The liquid tank of a spraying drone hangs between four sloping legs. Design the piece that carries one corner of it.

- The leg is a 20 mm tube, leaning 18 degrees inward towards the top. The bracket must slide on from its upper end.
- The tank's lug has a level underside. An M5 bolt passes up through it, 37.2 mm inward of the point where the leg's axis crosses that level.
- The leg has an M4 cross bolt 16 mm down its axis from the same point, running fore and aft.
- Tank, load and battery weigh about 36 kg; in a 2 g landing that is 180 N on each corner.
- It is exposed to pesticide, fertiliser and daily hosing.
- 2,000 a year, the same piece on all four legs.

A sloping sleeve under a level shelf is awkward to mill and simple to cast, and 2,000 a year is enough for a small die. The material is A380, painted against the chemicals.

The sleeve is 26 mm long and about 27 mm outside. Its bore is drilled to 20.25 mm, so it slides down the tube without play that matters, and a chamfer at the mouth helps it on. The M4 bolt through sleeve and leg fixes its height.

The shelf is 5 mm thick and narrows from 29 mm at the leg to a rounded toe round the M5 hole. The lug presses down about 23 mm from the sleeve's face: 180 N x 23 mm is 4.1 N m, which the shelf alone would take at about 40 MPa. A rib below it, about 4 mm thick under the shelf and 3 mm at its foot, stiffens the corner. The shape is symmetric fore and aft, so one casting serves every leg.

CAD program (FreeCAD, mm):

```python
"""Tank bracket. The origin is where the leg's axis crosses the lug's underside; z runs up the leg, 18 degrees off plumb, and the shelf reaches inward, to -x."""

import math
import FreeCAD as App
import Part
from FreeCAD import Vector

CLEAR = {3: 3.4, 4: 4.5, 5: 5.5, 6: 6.6}  # clearance holes
LEG_SPLAY = 18
SKID_X = 330
SKID_Z = 18
SOCKET_D = 27
SOCKET_BORE = 20.25
FLANGE_T = 5
BRACKET_L = 26
BRACKET_BOLT = 16
LEAD_IN = 0.6  # chamfers at the mouths of bores
LUG_Z = (316, 342)
LUG_BOLT = 196


def sin(a):
    return math.sin(math.radians(a))


def cos(a):
    return math.cos(math.radians(a))


def tan(a):
    return math.tan(math.radians(a))


def outline(corners, z):
    """A wire at z through corners (x, y, radius), anticlockwise."""
    points = [Vector(x, y, z) for x, y, _ in corners]
    stops, edges = [], []
    for k, here in enumerate(points):
        radius = corners[k][2]
        if radius:
            back = (points[k - 1] - here).normalize()
            on = (points[(k + 1) % len(points)] - here).normalize()
            half = back.getAngle(on) / 2
            reach = radius / math.tan(half)
            middle = here + (back + on).normalize() * (radius / math.sin(half) - radius)
            stops.append((here + back * reach, middle, here + on * reach))
        else:
            stops.append((here, None, here))
    for (a, middle, b), (c, _, _) in zip(stops, stops[1:] + stops[:1]):
        if middle is not None:
            edges.append(Part.Arc(a, middle, b).toShape())
        edges.append(Part.LineSegment(b, c).toShape())
    return Part.Wire(edges)


def inset(corners, by):
    """The corners of an anticlockwise convex outline moved inward."""
    points = [Vector(x, y, 0) for x, y, _ in corners]
    out = []
    for k, here in enumerate(points):
        a = (here - points[k - 1]).normalize()
        b = (points[(k + 1) % len(points)] - here).normalize()
        moved = here + Vector(-a.y - b.y, a.x + b.x, 0) * (by / (1 + a.dot(b)))
        radius = corners[k][2]
        out.append((moved.x, moved.y, radius - by if radius else 0))
    return out


def drafted(corners, z0, z1, draft):
    """An anticlockwise outline at z0 that leans inward on its way to z1."""
    end = inset(corners, abs(z1 - z0) * tan(draft))
    return Part.makeLoft([outline(corners, z0), outline(end, z1)], True, True)


def beyond(at, way):
    """A block that fills the side of a plane that way points to."""
    block = Part.makeBox(200, 200, 100, Vector(-100, -100, 0))
    return block.transformed(App.Placement(at, App.Rotation(Vector(0, 0, 1), way)).toMatrix())


def leg_x(z):
    return SKID_X - (z - SKID_Z) * tan(LEG_SPLAY)


LEVEL = App.Placement(Vector(0, 0, 0), App.Rotation(Vector(0, 1, 0), LEG_SPLAY))
PLUMB = Vector(sin(LEG_SPLAY), 0, cos(LEG_SPLAY))
BRACKET_REACH = leg_x(LUG_Z[0]) - LUG_BOLT


def leg_casting(corners, length, rib):
    """A sleeve under a level flange, with a rib between them, as cast."""
    flange = [(x * cos(LEG_SPLAY), y, r) for x, y, r in corners]
    casting = drafted(inset(flange, -0.3), 16, -16, 1.5)
    casting = casting.cut(beyond(PLUMB * -FLANGE_T, -PLUMB))

    r = SOCKET_D / 2 + 0.3
    sleeve = Part.makeCone(r - (length + 8) * tan(1), r, length + 8, Vector(0, 0, -length))

    web = drafted([(-rib, -2.5, 0), (0, -2.5, 0), (0, 2.5, 0), (-rib, 2.5, 0)], 16, -length, 1.5)
    web = web.cut(beyond(Vector(-SOCKET_D / 2, 0, 6 - length), Vector(-cos(35), 0, -sin(35))))

    casting = casting.fuse(sleeve).fuse(web)
    return casting.cut(beyond(Vector(0, 0, 0), PLUMB)).removeSplitter()


def bracket_casting():
    return leg_casting([(-BRACKET_REACH - 7, -8, 6), (-2, -14.5, 0), (-2, 14.5, 0), (-BRACKET_REACH - 7, 8, 6)], BRACKET_L, BRACKET_REACH - 11)


foot = Vector(0, 0, -BRACKET_L)
bore = Part.makeCylinder(SOCKET_BORE / 2, BRACKET_L + 10, foot)
lead_in = Part.makeCone(SOCKET_BORE / 2 + LEAD_IN, SOCKET_BORE / 2, LEAD_IN, foot)
cross_hole = Part.makeCylinder(CLEAR[4] / 2, SOCKET_D + 2, Vector(0, -SOCKET_D / 2, -BRACKET_BOLT), Vector(0, 1, 0))
lug_hole = Part.makeCylinder(CLEAR[5] / 2, FLANGE_T + 2, LEVEL.multVec(Vector(-BRACKET_REACH, 0, 0)), -PLUMB)

bracket = bracket_casting()
for room in (bore, lead_in, cross_hole, lug_hole):
    bracket = bracket.cut(room)

result = bracket.removeSplitter()
Part.show(result)
```
